We need the piece that closes the front of a 5 m helium hull. Take the nose point as zero and measure aft along the axis. The hull is a sphere of 310 mm radius there. Six gores of weldable, elastic, gas-tight fabric, 0.25 mm thick, end together at 18 mm, which leaves a round hole 208 mm across. Their butted seams, under outside tapes 20 mm wide, end there too and must not leak. An eye with a base 28 mm across is bonded to the middle of the outside, for a handling line; allow for a 20 N pull. The ship flies indoors at 15 to 25 °C under slight gas pressure. Our welder takes flat work only. Thirty a year.

The piece has to seal to six gores and six seam ends at once, so I make it one disc of the gores' own fabric, 0.25 mm thick, which welds to them and stretches with them. It lies inside the hull and covers the ends of the butted seams.

It reaches aft to 26 mm. Along the skin that is a lap of 22 mm all round, a broad band for the weld.

It is cut flat, about 254 mm across, and the gas domes it. Its rim then lies on a circle of 247 mm, a change of about 3% that the elastic fabric takes up, so no darts or forming tool are needed.

The eye's 20 N spreads over the rim of its base, π × 28 = 88 mm. That is 0.227 N/mm. A pull straight out draws the fabric into a shallow cone; at a slope of 15° its tension is 0.227 / sin 15° = 0.88 N/mm, or 3.5 MPa. A pull along the skin hangs on about the width of the base, 20 / 28 = 0.71 N/mm, or 2.9 MPa. Soft weldable PVC or polyurethane breaks at about 15 MPa or more, so the middle needs no second layer.

The model, in CadQuery:

```python
"""Nose cap, cut flat and drawn as the gas domes it. The hull's axis is x: the nose point lies at x = 2000, and aft is -x. A station is a distance aft of the nose point."""

import math
import cadquery as cq

NOSE_X = 2000
NOSE_RADIUS = 310
SKIN = 0.25
NOSE_CAP_TO = 26


def dome_arc(radius):
    """The top line of a dome about the nose arc's centre: its apex, middle and rim."""
    rim = math.acos((NOSE_RADIUS - NOSE_CAP_TO) / radius)
    cx = NOSE_X - NOSE_RADIUS
    return [(cx + radius * math.cos(t), radius * math.sin(t)) for t in (0, rim / 2, rim)]


inner_apex, inner_middle, inner_rim = dome_arc(NOSE_RADIUS - 2 * SKIN)
outer_apex, outer_middle, outer_rim = dome_arc(NOSE_RADIUS - SKIN)

cap = (
    cq.Workplane("XY")
    .moveTo(*inner_apex)
    .threePointArc(inner_middle, inner_rim)
    .lineTo(*outer_rim)
    .threePointArc(outer_middle, outer_apex)
    .close()
    .revolve(360, (0, 0, 0), (1, 0, 0))
)

result = cap
```
